- Keeps a motor's coils off the iron inside one stator slot. The winding is fed by a 220 V drive and insulated to class F, 155 °C.
- The slot, measured from the motor's axis: it lies between two teeth that are 30° apart and 11 mm wide. Along each tooth it runs from 42.3 to 52.7 mm, and its floor reaches 54.5 mm in the middle. Its corners have a radius of 0.9 mm.
- The slot's mouth toward the axis is 3 mm wide and must stay open for a winding needle.
- The iron is 72 mm long. Liners go in endwise before the coils are wound.
- Two coils of 0.85 mm enamelled wire then press against it, one on each side. Every bit of wall is lost to copper.
- 360,000 a year.

The section is the same from end to end, so the liner is an extruded profile, cut to length. PPSU bears class F.

The outside follows the slot, with its 0.9 mm corners. The wall is 0.5 mm, which leaves a 0.4 mm radius inside the corners. It is a compromise: a thicker wall would take room from the copper and slow the heat on its way to the iron.

The outside is set in by 0.1 mm from the iron all round. At the slot's own size it would have no play for going in endwise: a profile that comes out slightly large, or sheets slightly out of line, would make it jam or buckle. The coils then press it against the teeth. Between lips and floor, the play leaves the wire 9.2 mm along the tooth instead of 9.4 mm.

At the mouth the profile turns in behind both tooth tips with lips 3.9 mm wide. They cover the iron that the coils' inner turns would touch, and end 0.3 mm short of the mouth's edges, so the needle passes freely. The coils hold the liner in place once they are wound. Until then its play leaves it loose, and the winding fixture must keep it from sliding endwise.

It is 74 mm long. The 1 mm that stands out at each end keeps the wire off the sharp edge of the end sheets.

CAD program (CadQuery, mm):

```python
"""Slot liner."""

import math
import cadquery as cq

SHEET = 0.5
SHEETS = 144
STACK = SHEET * SHEETS
SLOTS = 12
TOOTH_W = 11
TIP_BACK = 42.3
YOKE = 52.7
SLOT_R = 0.9
LINER_T, LINER_OVER, LINER_LIP = 0.5, 1, 9.5
LINER_PLAY = 0.1  # from the iron all round, for going in endwise


def polar(radius, angle):
    return radius * math.cos(math.radians(angle)), radius * math.sin(math.radians(angle))


def swung(point, angle):
    c, s = polar(1, angle)
    return point[0] * c - point[1] * s, point[0] * s + point[1] * c


HALF_SLOT = 180 / SLOTS


def slot_wall(inset, lip):
    """The wall of a slot that lies on +y, from one lip round to the other, inset from the iron."""
    side = [swung(p, HALF_SLOT) for p in ((lip, TIP_BACK + inset), (TOOTH_W / 2 + inset, TIP_BACK + inset), (TOOTH_W / 2 + inset, YOKE - inset))]
    return [*side, (0, (YOKE - inset) / math.cos(math.radians(HALF_SLOT))), *[(-x, y) for x, y in side[::-1]]]


LINER_L = STACK + 2 * LINER_OVER


def at_bends(wall):
    """Picks the upright edges at the bends of a wall, not those at its lips."""
    return lambda e: any(math.dist((e.Center().x, e.Center().y), p) < 1e-3 for p in wall[1:-1])


def make_slot_liner():
    outside = slot_wall(LINER_PLAY, LINER_LIP)
    inside = slot_wall(LINER_PLAY + LINER_T, LINER_LIP)
    return (
        cq.Workplane("XY")
        .polyline([*outside, *inside[::-1]])
        .close()
        .extrude(LINER_L)
        .edges("|Z")
        .filter(at_bends(inside))
        .fillet(SLOT_R - LINER_T)
        .edges("|Z")
        .filter(at_bends(outside))
        .fillet(SLOT_R)
    )


result = make_slot_liner()
```
